Rotor shaft for a servo motor, up to 5000 rpm and 3.8 N m. Positions are from the motor's mounting face, plus toward the driven hub.

- Hub: bore 14 on h6, from 5 to 30; 5x5x20 key centred at 17.5, 3 deep; M4 screw in the end. The hub must stop clear of a pilot 3 high.
- Oil seal: 15 bore, 2.8 to -2.2.
- Front bearing: 15 bore, inner ring 21.4 outside, -3.4 to -14.4, fixed both ways.
- Rotor sheets: bore 16 with an inward tab 2.9 wide and 1 high, from -23.5 to -59.5, then a 3 mm pressed ring; the stack may run 1.5 over.
- Rear bearing: 12 bore, inner ring 17.1 outside, -66.3 to -74.3.
- Encoder hub: 8 bore, -74.8 to -79.4, with set screws.

Loads: 245 N sideways at 17.5, 98 N along. Make 50,000 a year.

Every seat shares one axis, so the shaft is turned from C45 bar and ground between centres. C45 can be induction hardened where the seal rubs.

The largest diameter is a 19 mm collar. The front bearing rests on one side of it and the rotor sheets on the other; a circlip groove of 14.3 holds the bearing from the front. From the collar the seats step down to the rear, so sheets, ring and rear bearing all slide on from that end. The core seat is 16.03 for a press fit and 40.5 long, which takes the longest stack. A slot 3 wide and 1.2 deep receives the tabs.

A cone from 14 to 15 between 5 and 3.8 stops the hub. The keyway is open at the end. At its inner end 11 mm of section is left: bending is 245 × 10 / 131 = 19 MPa and torsion 15 MPa. The tail has a 0.5 flat for a set screw.

The model, in OpenSCAD:

```openscad
// Shaft.

$fn = 96;
eps = 0.01;

LEAD_IN = 0.5;
FRONT_BORE = 15;
FRONT_W = 11;
FRONT_Z = -3.4;
REAR_BORE = 12;
REAR_Z = -66.3;
BEARING_FIT = 0.005;  // journals k5, drawn at the middle of +1 to +9 um
FRONT_JOURNAL = FRONT_BORE + BEARING_FIT;
REAR_JOURNAL = REAR_BORE + BEARING_FIT;
SHAFT_CLIP_GROOVE = 14.3;
SHAFT_CLIP_SLOT = 1.1;
SHEET_T = 0.5;
SHEETS = 72;  // rotor sheets at their nominal thickness; the stack may run 1.5 over
STACK = SHEETS * SHEET_T;
STACK_Z = -23.5;
STACK_END = STACK_Z - STACK;
CORE_BORE = 16;
CORE_COLLAR_T = 3;
SHAFT_D = 14;
SHAFT_END = 30;
HUB_STOP_Z = 5;  // a cone that stops the driven hub clear of the pilot
HUB_STOP_L = 1.2;
KEY_W = 5;
KEY_L = 20;
KEY_DEPTH = 3;
KEY_Z = 17.5;
KEYWAY_W = KEY_W - 0.03;  // P9
END_TAP = 4;
END_TAP_DEPTH = 15;
END_DRILL = 3.3;
END_DRILL_DEPTH = 17;
COLLAR_D = 19;
CORE_SEAT = CORE_BORE + 0.03;  // press fit
CORE_SEAT_END = STACK_END - CORE_COLLAR_T - 1.5;  // takes a stack that is 1.5 over length
NECK_D = 15.5;
TAB_SLOT_W = 3;
TAB_SLOT_DEPTH = 1.2;
TAIL_D = 7.98;  // for the encoder hub
TAIL_Z = -74.6;
TAIL_END = -79.4;
FLAT_DEPTH = 0.5;
FLAT_Z = -74.8;
CENTRE_D = 2.4;  // 90 degree centres in both ends
CENTRE_DEPTH = 1.2;
END_SINK_D = 5;

// The shaft from each end to the collar, as [radius, z].
front = [
    [SHAFT_D / 2 - LEAD_IN, SHAFT_END],
    [SHAFT_D / 2, SHAFT_END - LEAD_IN],
    [SHAFT_D / 2, HUB_STOP_Z],
    [FRONT_BORE / 2, HUB_STOP_Z - HUB_STOP_L],
    [FRONT_BORE / 2, FRONT_Z + 0.8],
    [FRONT_JOURNAL / 2, FRONT_Z + 0.3],
    [FRONT_JOURNAL / 2, FRONT_Z - FRONT_W],
    [COLLAR_D / 2 - 0.3, FRONT_Z - FRONT_W],
    [COLLAR_D / 2, FRONT_Z - FRONT_W - 0.3],
    [COLLAR_D / 2, STACK_Z]
];
rear = [
    [TAIL_D / 2 - 0.3, TAIL_END],
    [TAIL_D / 2, TAIL_END + 0.3],
    [TAIL_D / 2, TAIL_Z],
    [REAR_JOURNAL / 2 - 0.3, TAIL_Z],
    [REAR_JOURNAL / 2, TAIL_Z + 0.6],
    [REAR_JOURNAL / 2, REAR_Z],
    [NECK_D / 2 - 0.3, REAR_Z],
    [NECK_D / 2, REAR_Z + 0.3],
    [NECK_D / 2, CORE_SEAT_END - 1],
    [CORE_SEAT / 2, CORE_SEAT_END],
    [CORE_SEAT / 2, STACK_Z]
];

module blank() {
    rotate_extrude()
        polygon(concat(
            [[0, SHAFT_END]],
            front,
            [for (i = [len(rear) - 1 : -1 : 0]) rear[i]],
            [[CENTRE_D / 2, TAIL_END], [0, TAIL_END + CENTRE_DEPTH]]
        ));
}

module tube(outside, inside, length) {
    difference() {
        cylinder(d = outside, h = length);
        translate([0, 0, -eps])
            cylinder(d = inside, h = length + 2 * eps);
    }
}

// The countersunk, tapped hole along -z; it ends in the drill's point.
module end_hole() {
    rotate_extrude()
        polygon([
            [0, eps],
            [END_SINK_D / 2 + eps, eps],
            [END_TAP / 2, (END_TAP - END_SINK_D) / 2],
            [END_TAP / 2, -END_TAP_DEPTH],
            [END_DRILL / 2, -END_TAP_DEPTH],
            [END_DRILL / 2, -END_DRILL_DEPTH],
            [0, -END_DRILL_DEPTH - END_DRILL / 2 / tan(59)]
        ]);
}

// A round-ended slot along z, cut from its floor at y outwards; z1 and z2 are its end centres.
module slot(w, z1, z2, y) {
    translate([0, y + KEY_W, 0])
        rotate([90, 0, 0])
            linear_extrude(KEY_W)
                hull()
                    for (z = [z1, z2])
                        translate([0, z]) circle(d = w);
}

difference() {
    blank();

    // circlip groove
    translate([0, 0, FRONT_Z])
        tube(COLLAR_D, SHAFT_CLIP_GROOVE, SHAFT_CLIP_SLOT);

    translate([0, 0, SHAFT_END])
        end_hole();

    // keyway, open at the shaft's end
    slot(KEYWAY_W, KEY_Z - KEY_L / 2 + KEYWAY_W / 2, SHAFT_END + KEYWAY_W, SHAFT_D / 2 - KEY_DEPTH);

    // slot for the tabs of the rotor laminations
    slot(TAB_SLOT_W, REAR_Z, STACK_Z, CORE_BORE / 2 - TAB_SLOT_DEPTH);

    // flat for the encoder hub's set screw
    translate([-TAIL_D / 2, TAIL_D / 2 - FLAT_DEPTH, TAIL_END - eps])
        cube([TAIL_D, 1, FLAT_Z - TAIL_END + eps]);
}
```
